This sheet makes up the core of a servo motor's rotor. Angles and diameters are about the shaft's axis.

1. Shaft seat: 48.06 mm js5, with one keyway 5 mm wide, its floor 21.5 mm from the axis. The fit carries 75 N m.
2. The core is 91 mm long, in two packs of equal length that are bonded before they go on the shaft.
3. Each pack carries a ring of eight arc magnets of 44 mm inner radius, each 39.5° wide, glued on. They must be evenly spaced without a fixture.
4. The two rings of magnets stand 7.5° apart, on the same keyway.
5. Speed up to 4,000 rpm.
6. The yearly need is 1,560,000 sheets, and one tool should serve both packs.

One tool for two packs set 7.5° apart means a sheet that works both ways up. I place the poles 3.75° to one side of the key tab; a pack that is turned over has them 3.75° to the other side.

The sheet is 0.35 mm M270-35A, blanked in a progressive die, 130 to a pack. It is 88 mm outside, to match the magnets. Eight nubs, 4 mm wide and 0.8 mm high, fill the 4.2 mm gaps between magnets and space them.

The bore is 48 mm, held to ±0.04, so at least 0.014 mm of interference remains on the shaft. That presses with about 21 MPa and carries several hundred newton metres over the core, so the 4.9 mm tab only sets the angle. Eight holes of 5 mm on a 66 mm circle take the pins on which a pack is stacked.

The model, in FreeCAD:

```python
"""Rotor lamination. The poles lie half the skew beside the tab, so that a pack that is turned over stands skewed on the same keyway."""

import math
import FreeCAD as App
import Part
from FreeCAD import Vector

SHEET_T = 0.35
SLOTS = 12
POLES = 8
CORE_D = 88
CORE_BORE = 48
CORE_HOLE = (5, 66)  # diameter, circle
CORE_TAB = (4.9, 2)  # width, height; it keys each sheet to the shaft
NUB = (4, 0.8)
SKEW = 180 / math.lcm(SLOTS, POLES)  # between the two packs: half a period of the cogging


def turned(point, angle):
    c, s = math.cos(math.radians(angle)), math.sin(math.radians(angle))
    return Vector(point[0] * c - point[1] * s, point[0] * s + point[1] * c, 0)


def on_circle(diameter, angles):
    return [turned((diameter / 2, 0), a) for a in angles]


def rounded_plate(x, length, width, radius):
    """A plate with round corners, centred on (x, 0)."""
    plate = Part.makeBox(length, width, SHEET_T, Vector(x - length / 2, -width / 2, 0))
    corners = [e for e in plate.Edges if e.BoundBox.ZLength > SHEET_T / 2]
    return plate.makeFillet(radius, corners)


CORE_HOLES = on_circle(CORE_HOLE[1], [SKEW / 2 + k * 360 / POLES for k in range(POLES)])
NUB_ANGLES = [SKEW / 2 + 180 / POLES + k * 360 / POLES for k in range(POLES)]

origin, axis = Vector(0, 0, 0), Vector(0, 0, 1)

sheet = Part.makeCylinder(CORE_D / 2, SHEET_T)
sheet.rotate(origin, axis, NUB_ANGLES[0])  # the seam lies under a nub
sheet = sheet.cut(Part.makeCylinder(CORE_BORE / 2, SHEET_T))

tab = rounded_plate(CORE_BORE / 2, 2 * CORE_TAB[1], CORE_TAB[0], 0.3)
nub = rounded_plate(CORE_D / 2, 2 * NUB[1], NUB[0], 0.3)
nubs = [nub.rotated(origin, axis, a) for a in NUB_ANGLES]  # nubs that space the magnets
sheet = sheet.multiFuse([tab] + nubs).removeSplitter()

# for the stacking pins
sheet = sheet.cut([Part.makeCylinder(CORE_HOLE[0] / 2, SHEET_T, p) for p in CORE_HOLES])

result = sheet
Part.show(result)
```
